The last piece of a laser cutting head guides beam and cutting gas onto the sheet. It is also the electrode by which the head senses its height, and it wears, so the operator changes it by hand.

- It screws into an insulating ceramic ring: M8 × 0.75, 6 mm deep, with a flat end face 12 mm across. That face is the datum.
- The tip lies 14 mm below the datum.
- The beam comes down the middle to a focus 15 mm below the datum, and narrows by at most 0.16 mm per mm.
- Gas at up to 20 bar.
- The ring's sensing lead connects to it through the thread.
- Spatter and reflected heat reach the tip.
- 200 a year for new machines, besides spares.

Copper answers most of this list at once: it carries heat away from the tip, reflects stray laser light and conducts for the height sensing. The piece is round throughout, so it is turned and drilled from bar.

The bore follows the beam. At the top, 20 mm above the focus, the beam is 3.2 mm wide and the bore 4 mm. It steps to 2.5 mm and ends in a 1.5 mm outlet, 2 mm long, where the beam is at most 0.5 mm wide. That leaves 0.5 mm all round at the outlet but 0.4 mm at the top, so centring has 0.4 mm.

Outside, an 11 mm collar seats on the ceramic's face and gives fingers a hold. Below it a cone narrows to a 3 mm tip, which keeps the sensing area small. The thread is 3.5 mm long behind a 6.6 mm undercut, so the collar seats fully. Gas pushes with about 100 N, which is 5 N/mm² in the undercut.

The part in FreeCAD (millimetres):

```python
"""Nozzle, tip down. The datum, the ceramic ring's end face, lies at z = -184."""

import FreeCAD as App
import Part
from FreeCAD import Vector

CERAMIC_END = -184
NOZZLE_TIP = -198


def half_section(profile):
    """Half the section of a round piece, from corners (diameter, z), to revolve about z."""
    points = [Vector(diameter / 2, 0, z) for diameter, z in profile]
    return Part.Face(Part.makePolygon(points + points[:1]))


NOZZLE_LAND = NOZZLE_TIP + 2
NOZZLE = [(1.5, NOZZLE_TIP), (3, NOZZLE_TIP), (11, CERAMIC_END - 3), (11, CERAMIC_END), (6.6, CERAMIC_END), (6.6, CERAMIC_END + 1.5), (8, CERAMIC_END + 1.5),
          (8, CERAMIC_END + 5 - 0.5), (8 - 2 * 0.5, CERAMIC_END + 5), (4, CERAMIC_END + 5), (4, NOZZLE_TIP + 5), (2.5, NOZZLE_TIP + 5), (2.5, NOZZLE_LAND), (1.5, NOZZLE_LAND)]

result = half_section(NOZZLE).revolve(Vector(0, 0, 0), Vector(0, 0, 1), 360)
Part.show(result)
```
